We need 3,000 a year of the plate on which the rotating upper half of a tabletop toy arm rests. Taking the arm's middle plane and the turning axis as datum, with the axis 9 mm left of that plane, the plate seats a plastic sleeve of 20.1 mm outside diameter on the axis, takes two M3 screws 20.5 mm ahead of and behind it that hold a bearing's locating ring underneath, and receives two upright 3 mm side plates centred 27 mm to each side, whose tabs run from 2 to 30 and from −72 to −50 mm along the arm. A 30 mm thrust bearing pushes up from below with about 5 N, and the sleeve pushes sideways with up to 22 N, shared with another plate above.

Everything here is a hole or slot in one plane, so the plate is laser-cut from 3 mm MDF. The sleeve's hole is 20.02 mm, a press fit of 0.08 mm, because play there would show up many times larger at the claw.

The four mortises are 0.08 mm shorter than their tabs, so the side plates grip without glue. The screw holes are 3.3 mm, for M3 with clearance, because the ring below does the locating.

The axis is off the middle plane, so the hole comes nearer to the left side plate. There are still 6.5 mm of wood between hole and mortise. The outline extends 7.5 mm or more outside the mortises on both sides, so that every tab has closed wood round it. The load is small: 22 N on a 20 mm hole in 3 mm board is 22 / (20 × 3) = 0.4 MPa.

The model, in FreeCAD:

```python
"""Turret floor."""

import FreeCAD as App
import Part
from FreeCAD import Vector

T = 3  # MDF; set to each batch's measured board, 2.8 to 3.2, it sizes the slots anew and leaves tabs, seats and the kerf offset as they are
H = T / 2
FIT = 0.08  # a slot is this much tighter than its tab
SCREW_HOLE = 3.3  # M3
SIDES = (1, -1)  # left, right
TOP_Z = 24.5
THRUST = (17, 30, 9)  # 51103
RING_SCREW = 20.5
AXIS_Y = 9  # the slew axis lies left of the arm's middle plane, which is Y = 0
FLOOR_Z = TOP_Z + THRUST[2] + T
MID_Z = 42.5
SLEEVE_BORE = THRUST[0] + 0.1
SLEEVE_WALL = 1.5
POST_SLEEVE = (SLEEVE_BORE, SLEEVE_BORE + 2 * SLEEVE_WALL, MID_Z - FLOOR_Z + T)
CHEEK_Y = 27
CHEEK_TABS = ((2, 30), (-72, -50))


def outline(*points, r):
    """A plate through the points; each corner is rounded by r."""
    wire = Part.makePolygon([Vector(x, y, -H) for x, y in points + points[:1]])
    plate = Part.Face(wire).extrude(Vector(0, 0, T))
    upright = [e for e in plate.Edges if abs(e.CenterOfMass.z) < H / 2]
    return plate.makeFillet(r, upright)


def about(middle, size=T):
    return middle - size / 2, middle + size / 2


def tight(span):
    return min(span) + FIT / 2, max(span) - FIT / 2


def slot_x(span, y):
    """The mortise for a tab that covers this span of X."""
    xs, ys = tight(span), about(y)
    return Part.makeBox(xs[1] - xs[0], ys[1] - ys[0], T, Vector(xs[0], ys[0], -H))


def hole(d, x=0, y=0):
    return Part.makeCylinder(d / 2, T, Vector(x, y, -H))


piece = outline((47, 33), (35, 49), (-16, 49), (-42, 37), (-76, 36), (-82, 27), (-72, 14), (-72, -11), (-82, -22), (-76, -36), (38, -36), (47, -27), r=3)
openings = [hole(POST_SLEEVE[1] - FIT, 0, AXIS_Y)]
for s in SIDES:
    openings.append(hole(SCREW_HOLE, s * RING_SCREW, AXIS_Y))
    for span in CHEEK_TABS:
        openings.append(slot_x(span, s * CHEEK_Y))

result = piece.cut(openings)
Part.show(result)
```
